- The fixed core of an outrunner motor: it holds stator and bearings on a drone's arm. Datum: the arm's top face and the motor's axis.
- Four M3 screws rise 4 mm from the arm, on a 19 mm circle.
- Two ball bearings, 12 mm outside and 4 wide. The upper one's top is at z = 14, where the shaft's collar meets it. The lower one's underside is at z = 3, and a washer and O-ring press on it from below.
- Stator: 14 mm bore, z = 6.3 to 13.3. Its coils reach down to z = 4.7.
- The rotor's ring, 30.5 to 33.2 mm across, ends at z = 4.5.
- Three leads leave sideways, and the coils need air.
- Loads: 25 N upward, 0.30 N m peak. It runs warm.
- 1,600 a year.

Bearings and stator must share one axis, so this is a turned part, with its foot milled afterwards.

A tube just under 14 mm across carries the stator, which is bonded on and stops on a 15.6 mm shoulder at z = 6.3. Inside are two 11.99 mm seats with a 10.6 mm shoulder between them. One bearing enters from each end, and the shoulder fixes their spacing. The fit is only a light press, because the wall is 1 mm thick; retaining compound must hold the outer rings when the tube is warm.

The foot is 4 mm thick. That uses the screws' full reach, and leaves 0.7 mm under the coils. It has four lobes of 3 mm radius round the threads, which end 12.5 mm from the axis, inside the spinning ring, and are open between them for leads and air. Peak torque puts 8 N on each screw. 7075-T6 suits the short threads and thin wall.

CAD program (FreeCAD, mm):

```python
"""Motor base."""

import math
import FreeCAD as App
import Part
from FreeCAD import Vector

MOTOR_PCD = 19
BEARING_D = 12
BEARING_W = 4
BEARING_GRIP = 0.01
LOWER_BEARING_Z, UPPER_BEARING_Z, SHOULDER_BORE = 3, 10, 10.6
BASE_T, BASE_LOBE_R, BASE_HUB_D, BASE_WEB_R = 4, 3, 15.6, 2.2
TUBE_D, TUBE_TOP = 14, UPPER_BEARING_Z + BEARING_W
STATOR_Z = 6.3
GLUE_GAP = 0.02
LEAD_IN = 0.3
LOBE_ANGLES = [math.radians(angle) for angle in (45, 135, 225, 315)]


def polar(radius, angle):
    """The point at a radius and an angle in radians, in the XY plane."""
    return Vector(radius * math.cos(angle), radius * math.sin(angle), 0)


def turned(profile):
    """The section (radius, z) of a round piece, in the XZ plane."""
    points = [Vector(r, 0, z) for r, z in profile]
    return Part.Face(Part.makePolygon(points + points[:1]))


def base_bore():
    """Two bearing seats with a shoulder between them, from the top down."""
    seat, shoulder = (BEARING_D - BEARING_GRIP) / 2, SHOULDER_BORE / 2
    return [(seat + LEAD_IN, TUBE_TOP), (seat, TUBE_TOP - LEAD_IN), (seat, UPPER_BEARING_Z), (shoulder, UPPER_BEARING_Z),
            (shoulder, LOWER_BEARING_Z + BEARING_W), (seat, LOWER_BEARING_Z + BEARING_W), (seat, LEAD_IN), (seat + LEAD_IN, 0)]


def base_tube():
    """The stator's seat and the shoulder that it stops on, from the top down."""
    seat = TUBE_D / 2 - GLUE_GAP
    return [(seat - LEAD_IN, TUBE_TOP), (seat, TUBE_TOP - LEAD_IN), (seat, STATOR_Z), (BASE_HUB_D / 2, STATOR_Z), (BASE_HUB_D / 2, BASE_T)]


def base_foot():
    """Four lobes, open between them for air and the leads."""
    hub_r, lobe_at = BASE_HUB_D / 2 + 0.3, MOTOR_PCD / 2
    # each web arc touches the hub circle and a lobe from outside
    web_at, reach = hub_r + BASE_WEB_R, BASE_LOBE_R + BASE_WEB_R
    spread = math.acos((web_at**2 + lobe_at**2 - reach**2) / (2 * web_at * lobe_at))

    def web(lobe_angle, web_angle):
        """The ends and the middle of a web arc: on the hub, halfway, on the lobe."""
        centre, lobe = polar(web_at, web_angle), polar(lobe_at, lobe_angle)
        on_hub = polar(hub_r, web_angle)
        on_lobe = lobe + (centre - lobe) * (BASE_LOBE_R / reach)
        inward = (on_hub - centre) + (on_lobe - centre)
        return on_hub, centre + inward * (BASE_WEB_R / inward.Length), on_lobe

    edges = []
    for angle in LOBE_ANGLES:
        hub_1, middle_1, lobe_1 = web(angle, angle - spread)
        hub_2, middle_2, lobe_2 = web(angle, angle + spread)
        next_hub = polar(hub_r, angle + math.pi / 2 - spread)
        edges += [
            Part.Arc(hub_1, middle_1, lobe_1).toShape(),
            Part.Arc(lobe_1, polar(lobe_at + BASE_LOBE_R, angle), lobe_2).toShape(),
            Part.Arc(lobe_2, middle_2, hub_2).toShape(),
            Part.Arc(hub_2, polar(hub_r, angle + math.pi / 4), next_hub).toShape(),
        ]
    return Part.Face(Part.Wire(edges))


foot = base_foot().extrude(Vector(0, 0, BASE_T))
tube = turned([(0, TUBE_TOP), *base_tube(), (0, BASE_T)]).revolve(Vector(0, 0, 0), Vector(0, 0, 1), 360)
bore = turned([(0, TUBE_TOP), *base_bore(), (0, 0)]).revolve(Vector(0, 0, 0), Vector(0, 0, 1), 360)
base = foot.fuse(tube).removeSplitter().cut(bore)
for angle in LOBE_ANGLES:
    base = base.cut(Part.makeCylinder(3 / 2, BASE_T, polar(MOTOR_PCD / 2, angle)))  # M3 on the standard 19 mm circle

result = base.removeSplitter()
Part.show(result)
```
